Where a robot's cables leave their loop round the shoulder and enter the hollow lower arm, they must be led through a slot without kinking or chafing.

Heights are from the underside of the arm's floor, which is 11 mm thick; arc lengths are from the slot's middle.
- Slot: 21.2 mm wide, curved at R44 round the shoulder axis; its end radii are centred at −10 and +10.5 mm.
- Bundle: 18 mm, twelve leads of up to 5.5 mm. It arrives 10 mm below the underside at +26.5 mm and should leave 24 mm above it at −21 mm, 4 mm nearer the axis.
- M4 thread in the floor at +26.5 mm.
- Nothing may stand below the underside, where the loop moves. The arm's cover leaves 40 mm above it.
- The loop tugs at the bundle at up to 245°/s, so it must be held here.
- Leads are laid in from the side, not threaded. 400 a year.

The bundle climbs, follows an arc and turns inward all at once. A slit tube along such a line is hard to mould and easy to print, so at 400 a year I print it in PA12 powder and tumble it smooth for the leads.

A block 20.8 mm wide fills the slot with 0.2 mm of play on each side and starts 1 mm above the underside, clear of the moving loop. Powder printing holds only about ±0.3 mm: at the upper limit the block is 21.1 mm wide and still enters the slot, where one drawn at 21 mm would be 21.3 mm and wouldn't. The floor's top, on which the ear lies, is left as cast and can be 0.5 mm low. With the 0.3 mm of printing, that leaves 0.2 mm of the 1 mm; a block that started 0.2 mm up could stand 0.6 mm below the underside. The Ø18 way runs through it on a smooth curve. Above the floor it continues as a tube with a 1 mm wall.

A slit along the whole way, 6 mm wide in the block, lets in the leads, 5.5 mm at most, one after another. In the block the slit faces the end of the slot, so the leads are laid in before the block goes down into it. The slot's upper edge there lies only 0.7 mm behind the way, and a lead that sinks into the slit would chafe on it if it were sharp: I've asked the arm's designer to round that edge to 1 mm. I've asked the same for the slot's lower edge at the other end: the bundle bends up round it with only 0.2 mm to spare, and the loop's tugging pulls it against that edge.

A cable tie round the tube then grips the bundle against the loop's tugging. It couldn't do so by drawing a 6 mm slit shut: the slit's edges stand only 8 mm out of the block, which holds them apart, and to meet, each would have to shift 3 mm in that length. So above the floor the slit is 14 mm wide. The tie crosses it 1.9 mm inside the bundle's outline, and pulls the bundle against the rest of the tube.

An ear 3 mm thick lies on the floor, with one hole for the M4 screw. The slot takes the side forces, so one screw is enough.

The model, in build123d:

```python
"""Shoulder guide, as it lies in the arm: y runs along the shoulder axis, up to the cover, and the underside of the arm's floor is at y = 126.
Axis L is the shoulder's, axis U the elbow's."""

import math
from collections import namedtuple
from build123d import *

ARM_LENGTH = 290  # axis L to axis U
CLEAR = {3: 3.4, 4: 4.5, 5: 5.5, 6: 6.6, 8: 9, 10: 11}
ORIGIN = (0, 0)


def polar(r, angle, centre=ORIGIN):
    return centre[0] + r * math.cos(math.radians(angle)), centre[1] + r * math.sin(math.radians(angle))


def grid(us, vs):
    return [(u, v) for u in us for v in vs]


BRANCH_D = 18
L_LOOP_R = 44
ARM_TOP = (0, ARM_LENGTH)
ARM_BACK = 126
ARM_FLOOR = 137
U_LOOP_R = 38.5
ARM_LOOP_Y = 116
Guide = namedtuple("Guide", "centre r middle hand")
GUIDES = {"L": Guide(ORIGIN, L_LOOP_R, 197, 1), "U": Guide(ARM_TOP, U_LOOP_R, 148, -1)}
GUIDE_WALL, GUIDE_SLIT, GUIDE_W, GUIDE_LIFT, GUIDE_SPAN, GUIDE_EAR, GUIDE_EAR_T = 1, 6, 20.8, 1, (-10, 10.5), 26.5, 3
TIE_SLIT = 14  # the slit's width above the floor, where the tie bears on the bundle through it
GUIDE_WAY = [(26.5, ARM_LOOP_Y, 0), (15, 118.3, 0), (5, 125, 0), (-8, 138, 0.5), (-17, 146.8, 2.5), (-21, 150, 3.9), (-28, 153.2, 6.6), (-37, 154.5, 9.6)]  # toward the loop, y, toward the axis
GUIDE_END = 5


def guide_angle(guide, distance):
    return guide.middle + guide.hand * math.degrees(distance / guide.r)


def guide_arc(guide, width, span=GUIDE_SPAN):
    return guide.r, width, *sorted(guide_angle(guide, distance) for distance in span)


UNIT = {"X": Vector(1, 0, 0), "Y": Vector(0, 1, 0), "Z": Vector(0, 0, 1)}
CUT = Mode.SUBTRACT


def plane(axis, level):
    return {"X": Plane.YZ.offset(level), "Y": Plane.XZ.offset(-level), "Z": Plane.XY.offset(level)}[axis]


def spot(axis, level, at):
    return plane(axis, level).from_local_coords((at[0], at[1], 0))


def outline(corners):
    if len(corners) == 1:
        return Face(Wire.make_circle(corners[0][2], Plane((*corners[0][:2], 0))))
    normals = []
    for (u0, v0, r0), (u1, v1, r1) in zip(corners, corners[1:] + corners[:1]):
        normals.append(math.degrees(math.atan2(v1 - v0, u1 - u0) - math.acos((r0 - r1) / math.hypot(u1 - u0, v1 - v0))))
    edges = []
    for k, (u, v, r) in enumerate(corners):
        come, go, after = normals[k - 1], normals[k], corners[(k + 1) % len(corners)]
        sweep = (go - come) % 360 if r > 0 else -((come - go) % 360)
        edges.append(Edge.make_three_point_arc(*[polar(r, a, (u, v)) for a in (come, come + sweep / 2, go)]))
        edges.append(Edge.make_line(polar(r, go, (u, v)), polar(after[2], go, after)))
    return Face(Wire(edges))


def disc(r, at=ORIGIN):
    return outline([(*at, r)])


def polygon(points, radii=None):
    """radii: {corner number: radius}"""
    with BuildSketch() as sketch:
        with BuildLine():
            Polyline(*points, close=True)
        make_face()
        for k, r in (radii or {}).items():
            fillet(sketch.vertices().sort_by_distance((*points[k], 0))[0], r)
    return sketch.face()


def kidney(slot, centre=ORIGIN):
    radius, width, start, end = slot
    with BuildSketch() as sketch:
        SlotArc(Edge.make_three_point_arc(*[polar(radius, a, centre) for a in (start, (start + end) / 2, end)]), width)
    return sketch.face()


def prism(face, axis, start, end, mode=Mode.ADD, draft=0):
    """Extrudes a sketch along an axis from one level to another; with draft it narrows on the way."""
    placed, way = plane(axis, start) * face, UNIT[axis] * math.copysign(1, end - start)
    return extrude(placed if placed.normal_at().dot(way) > 0 else -placed, amount=abs(end - start), taper=draft, mode=mode)


def heading(before, at, after):
    come, go = at - before, after - at
    return (come.normalized() * go.length + go.normalized() * come.length).normalized()


def guide_way(guide):
    """The harness's middle line, from the loop into the arm."""
    return [spot("Y", y, polar(guide.r - inward, guide_angle(guide, distance), guide.centre)) for distance, y, inward in GUIDE_WAY]


def guide_planes(guide):
    """Square to that line, with y toward the cover."""
    points = guide_way(guide)[:GUIDE_END + 2]
    in_loop = spot("Y", ARM_LOOP_Y, polar(guide.r, guide_angle(guide, GUIDE_WAY[0][0] + 10), guide.centre))
    ways = [heading(*three) for three in zip([in_loop, *points], points, points[1:])]
    return [Plane(point, UNIT["Y"].cross(way), way) for point, way in zip(points, ways)]


axis = "L"

guide, underside = GUIDES[axis], ARM_BACK + GUIDE_LIFT
planes = guide_planes(guide)
slit, tie_slit = [polygon(grid([w / 2], (-GUIDE_W, 0)) + grid([-w / 2], (0, -GUIDE_W))) for w in (GUIDE_SLIT, TIE_SLIT)]
with BuildLine() as middle:
    Spline(*[p.origin for p in planes], tangents=[p.z_dir for p in planes])
with BuildPart() as piece:
    sweep(planes[0] * disc(BRANCH_D / 2 + GUIDE_WALL), middle.line)
    split(bisect_by=plane("Y", ARM_FLOOR), keep=Keep.BOTTOM)
    loft([p * tie_slit for p in planes], mode=CUT)  # before the block is added, so that only the tube is cut
    prism(kidney(guide_arc(guide, GUIDE_W), guide.centre), "Y", underside, ARM_FLOOR)
    prism(kidney(guide_arc(guide, 2 * CLEAR[4], (GUIDE_SPAN[1] - 3, GUIDE_EAR)), guide.centre), "Y", ARM_FLOOR, ARM_FLOOR + GUIDE_EAR_T)
    sweep(planes[0] * disc(BRANCH_D / 2), middle.line, mode=CUT)
    loft([p * slit for p in planes], mode=CUT)
    prism(disc(CLEAR[4] / 2, polar(guide.r, guide_angle(guide, GUIDE_EAR), guide.centre)), "Y", ARM_FLOOR, ARM_FLOOR + GUIDE_EAR_T, CUT)

result = piece.part
```
